The instruments of a survey aircraft hang on soft mounts, to keep rotor vibration out. This part lies between the mounts and the instrument box.

Positions from the aircraft's centre, nose at -y:
- Above: four rubber mounts, 20 mm across, with M4 threads at x = ±55, y = -57 and 40.
- Below: two brackets that carry the box, on M4 bolts at x = ±52, y = -22 and 20.
- On top: a radio of 70 x 60 mm, taped down, centred at y = -84.
- Cables run between this part and the box, and bend down into an inlet in the box at (0, -17).
- Load: 1.6 kg of instruments, at 7 g in a hard landing.
- 50 needed a year.

All neighbours are flat, so this is a flat plate, laser-cut from 7075 sheet.

The landing load is 1.6 x 7 x 9.81 = 110 N. On each side, half of it hangs on two bolts between two mounts that stand 97 mm apart. The moment at the front bolt is about 23 N x 35 mm = 0.8 N m. The strip there is 36 mm wide less a 4.5 mm hole, and 1.5 mm thick (11.8 mm³), so it sees about 70 MPa. That is far below the yield of 7075, and 1.5 mm is enough.

A 60 x 66 mm opening in the middle leaves room above the cables where they bend into the inlet, and takes out weight. Its corners have a 12 mm radius. The plate is 132 mm wide at the mounts, which covers their full 20 mm faces. It narrows to 80 mm at the front, where only the radio has to be carried.

The part in build123d (millimetres):

```python
"""Payload plate."""

import math
from build123d import *

CLEAR = {2: 2.4, 2.5: 2.9, 3: 3.4, 4: 4.5}
THIN_PLATE = 1.5
DAMPER_X = 55
DAMPER_Y = (-57, 40)
BRACKET_BOLT_X = 52
BRACKET_BOLT_Y = (-22, 20)


def belt(*wheels):
    """The face inside a belt led anticlockwise round (x, y, radius) wheels; radius 0 is a corner."""
    runs = []
    for (x0, y0, r0), (x1, y1, r1) in zip(wheels, wheels[1:] + wheels[:1]):
        out = math.atan2(y1 - y0, x1 - x0) - math.acos((r0 - r1) / math.hypot(x1 - x0, y1 - y0))
        n = Vector(math.cos(out), math.sin(out))
        runs.append((Vector(x0, y0) + n * r0, Vector(x1, y1) + n * r1))
    edges = []
    for (a, b), (c, _), wheel in zip(runs, runs[1:] + runs[:1], wheels[1:] + wheels[:1]):
        edges.append(Edge.make_line(a, b))
        if wheel[2]:
            edges.append(Edge.make_tangent_arc(b, (b - a).normalized(), c))
    return Face(Wire(edges))


def outline(*corners):
    """The face inside anticlockwise (x, y) or (x, y, fillet radius) corners."""
    wheels = []
    for before, here, after in zip(corners[-1:] + corners[:-1], corners, corners[1:] + corners[:1]):
        at, radius = Vector(*here[:2]), here[2] if len(here) > 2 else 0
        back, on = (Vector(*before[:2]) - at).normalized(), (Vector(*after[:2]) - at).normalized()
        if radius:
            at += (back + on).normalized() * radius / math.sin(math.radians(back.get_angle(on)) / 2)
        wheels.append((at.X, at.Y, math.copysign(radius, on.cross(back).Z)))
    return belt(*wheels)


def both_sides(*corners):
    """An outline that is symmetric about x = 0, from its right half, listed upward."""
    return outline(*corners, *((-c[0], *c[1:]) for c in reversed(corners)))


DAMPER_AT = [(x, y) for y in DAMPER_Y for x in (DAMPER_X, -DAMPER_X)]
BRACKET_BOLT_AT = [(x, y) for y in BRACKET_BOLT_Y for x in (BRACKET_BOLT_X, -BRACKET_BOLT_X)]

ear = DAMPER_X + 11
with BuildPart() as plate:
    with BuildSketch():
        add(both_sides((40, -122, 8), (40, DAMPER_Y[0] - 24, 8), (ear, DAMPER_Y[0] - 8, 8), (ear, DAMPER_Y[1] + 12, 10)))
        with Locations((0, -4)):
            RectangleRounded(60, 66, 12, mode=Mode.SUBTRACT)  # room above the cables' inlet
    extrude(amount=THIN_PLATE)
    with Locations(*DAMPER_AT, *BRACKET_BOLT_AT):
        Hole(CLEAR[4] / 2)

result = plate.part
```
